Three walls divide a parcel van's box into four lockers. A customer in one locker must not reach the next, or its lock.

Datum: wall mid-plane x = 0, van centre line y = 0, floor z = 0.

- Roof underside at z = 1,000. Ledges reach 18 mm in from both sides and hang 3 mm below it.
- Door post: flat face at y = −540, 78 mm wide.
- Opposite post: face at y = 540, 60 mm wide, on a welded frame that may be 2 mm out.
- Locks on the door posts of the outer two walls, on both sides of the wall: x from 3 to 37 mm, z from 388 to 479. The middle wall's post has none.
- Two cable bundles in 44 mm grommets at y = ±470, z = 905.
- Load: 200 kg of parcels sliding against it at 1 g.
- It goes in before the roof, and must be light.
- 900 a year.

Parcels press with 1.96 kN, so the wall is held on all four edges. I make it a shallow pan of 3 mm 5052 sheet, laser-cut, with flanges about 30 mm wide bent to one side. Spread over some 4.1 m of edge, the load is about 0.5 N/mm.

Two edges are exact and two float. The flanges at floor and door post have four 5.5 mm screw holes each. At the roof and the far post the pan stops 4 mm short, and adhesive fills the gap. A gap of 2 mm is too little: where the frame is 2 mm tight, it closes, no adhesive gets in and that edge is not held. 4 mm leaves 2 to 6 mm for the adhesive. Floor and roof flanges end 22 mm short of the sides, clear of the ledges.

At the locks, 100 mm of the post flange is cut away. A 94 mm tongue of the flat sheet still runs between the two locks, to 0.5 mm from the post, so no hand gets past. The screws stand above and below this gap.

All three walls are alike, so the one at a post without locks has the same cut-out.

The part in build123d (millimetres):

```python
"""Partition. A pan from floor to roof, screwed to floor and door post, and bonded to wall post and roof.
Here z is measured from the road, so the floor lies at z = 685."""

import math
from build123d import *

BOX_Y = 580
BOX_Z = 605
BOX_TOP = 1712
WALL = 40
SILL_H = 80
FLOOR_Z = BOX_Z + SILL_H
SKIN_T, CORE_T = 1, 25
PANEL_T = CORE_T + 2 * SKIN_T
GLUE_GAP = 4  # the frame may be 2 out, which leaves 2 to 6 for the adhesive
LEDGE_W = 18
PARTITION_T, PARTITION_FLANGE, PARTITION_SCREW, DUCT, DUCT_D = 3, 30, 18, (-470, 1590), 44
PARTITION_SCREW_YS, PARTITION_SCREW_ZS = (-420, -140, 140, 420), (-270, -90, 90, 270)  # into the floor, and into the post above and below the lock
DOOR_W = 686
DOOR_H = 945
DOOR_Z = 669
LOCK_AT = (DOOR_W / 2 - 175, -23)
LOCK_SCREW_Y = 36
ADD = Mode.ADD
CUT = Mode.SUBTRACT


def sin(degrees):
    return math.sin(math.radians(degrees))


def tan(degrees):
    return math.tan(math.radians(degrees))


def joined(arcs):
    """The face inside a round of corners (one point) and arcs (three points), with straight lines between them."""
    edges = []
    for arc, after in zip(arcs, arcs[1:] + arcs[:1]):
        if len(arc) == 3:
            edges.append(Edge.make_three_point_arc(*arc))
        if (Vector(after[0]) - Vector(arc[-1])).length > 1e-6:
            edges.append(Edge.make_line(arc[-1], after[0]))
    face = Face(Wire(edges))
    return face if face.normal_at().Z > 0 else -face


def outline(*corners):
    """A face through corners (x, y); a third number is that corner's radius."""
    points, arcs = [Vector(c[0], c[1]) for c in corners], []
    for k, (corner, p) in enumerate(zip(corners, points)):
        if len(corner) < 3 or not corner[2]:
            arcs.append([p])
            continue
        a, b = (points[k - 1] - p).normalized(), (points[(k + 1) % len(points)] - p).normalized()
        half = a.get_angle(b) / 2
        reach = corner[2] / tan(half)
        arcs.append([p + a * reach, p + (a + b).normalized() * (corner[2] / sin(half) - corner[2]), p + b * reach])
    return joined(arcs)


def rect(w, h, r=0, x=0, y=0):
    return outline(*[(x + sx * w / 2, y + sy * h / 2, r) for sx, sy in ((-1, -1), (1, -1), (1, 1), (-1, 1))])


def disc(d, x=0, y=0):
    return Face(Wire.make_circle(d / 2, Plane((x, y, 0))))


def inset(corners, by):
    """The corners of an anticlockwise outline, with every side moved inward."""
    out = []
    for before, corner, after in zip(corners[-1:] + corners[:-1], corners, corners[1:] + corners[:1]):
        p = Vector(corner[:2])
        a, b = (Vector(0, 0, 1).cross(d.normalized()) for d in (p - Vector(before[:2]), Vector(after[:2]) - p))
        q = p + (a + b) * (by / (1 + a.dot(b)))
        out.append((q.X, q.Y, *[r - by for r in corner[2:]]))
    return out


def strip(t, *path, r=None):
    """The section of sheet bent along a path, with the metal on its left and inside radii r, or of one thickness."""
    r = r or t
    other = inset([*path, (1e4, 1e4)], t)[:-1]
    for k, j in ((0, 1), (-1, -2)):
        along = (Vector(path[j]) - Vector(path[k])).normalized() * (1 if k == 0 else -1)
        other[k] = (path[k][0] - along.Y * t, path[k][1] + along.X * t)
    left = [None, *[(Vector(b) - Vector(a)).cross(Vector(c) - Vector(b)).Z > 0 for a, b, c in zip(path, path[1:], path[2:])], None]
    near = [(*p, {None: 0, True: r + t, False: r}[turn]) for p, turn in zip(path, left)]
    far = [(*p, {None: 0, True: r, False: r + t}[turn]) for p, turn in zip(other, left)]
    return outline(*near, *far[::-1])


def across(axis, at):
    """The sketch plane across an axis: (y, z) for x, (x, z) for y, (x, y) for z."""
    return {"x": Plane.YZ.offset(at), "y": Plane.XZ.offset(-at), "z": Plane.XY.offset(at)}[axis]


def slab(face, axis, a, b, mode=ADD):
    """Extrudes a sketch along an axis from a to b."""
    extrude(across(axis, a) * face, amount=b - a, dir={"x": (1, 0, 0), "y": (0, 1, 0), "z": (0, 0, 1)}[axis], mode=mode)


def rod(d, axis, a, b, *centres, mode=ADD):
    for centre in centres or [(0, 0)]:
        slab(disc(d, *centre), axis, a, b, mode)


def holes(d, axis, a, b, *centres):
    rod(d, axis, a, b, *centres, mode=CUT)


DOOR_MID = DOOR_Z + DOOR_H / 2
JOIST_L = 2 * (BOX_Y - WALL)
PARTITION_BEND, PARTITION_REACH = 2 * PARTITION_T, JOIST_L / 2 - LEDGE_W - GLUE_GAP
PARTITION_TOP, LOCK_Z, LOCK_ROOM = BOX_TOP - PANEL_T - GLUE_GAP, DOOR_MID + LOCK_AT[1], 2 * LOCK_SCREW_Y + 28

t, right, left, back = PARTITION_T, -JOIST_L / 2, JOIST_L / 2 - GLUE_GAP, -PARTITION_T / 2
with BuildPart() as partition:
    slab(strip(t, (PARTITION_FLANGE, left), (back, left), (back, right), (PARTITION_FLANGE, right)), "z", FLOOR_Z + PARTITION_BEND, PARTITION_TOP - PARTITION_BEND)
    slab(strip(t, (PARTITION_FLANGE, PARTITION_TOP), (back, PARTITION_TOP), (back, FLOOR_Z), (PARTITION_FLANGE, FLOOR_Z)), "y", -PARTITION_REACH, PARTITION_REACH)
    slab(rect(2 * (PARTITION_BEND + t), LOCK_ROOM, 0, right, LOCK_Z), "x", back, PARTITION_FLANGE, CUT)  # the flange makes way for the locks
    slab(rect(PARTITION_BEND + t, LOCK_ROOM - 2 * t, 0, right + PARTITION_BEND - 1, LOCK_Z), "x", back, -back)  # and a tongue stands between them
    holes(DUCT_D, "x", back, -back, *[(s * DUCT[0], DUCT[1]) for s in (-1, 1)])
    holes(5.5, "y", right, right + t, *[(PARTITION_SCREW, LOCK_Z + z) for z in PARTITION_SCREW_ZS])
    holes(5.5, "z", FLOOR_Z, FLOOR_Z + t, *[(PARTITION_SCREW, y) for y in PARTITION_SCREW_YS])

result = partition.part
```
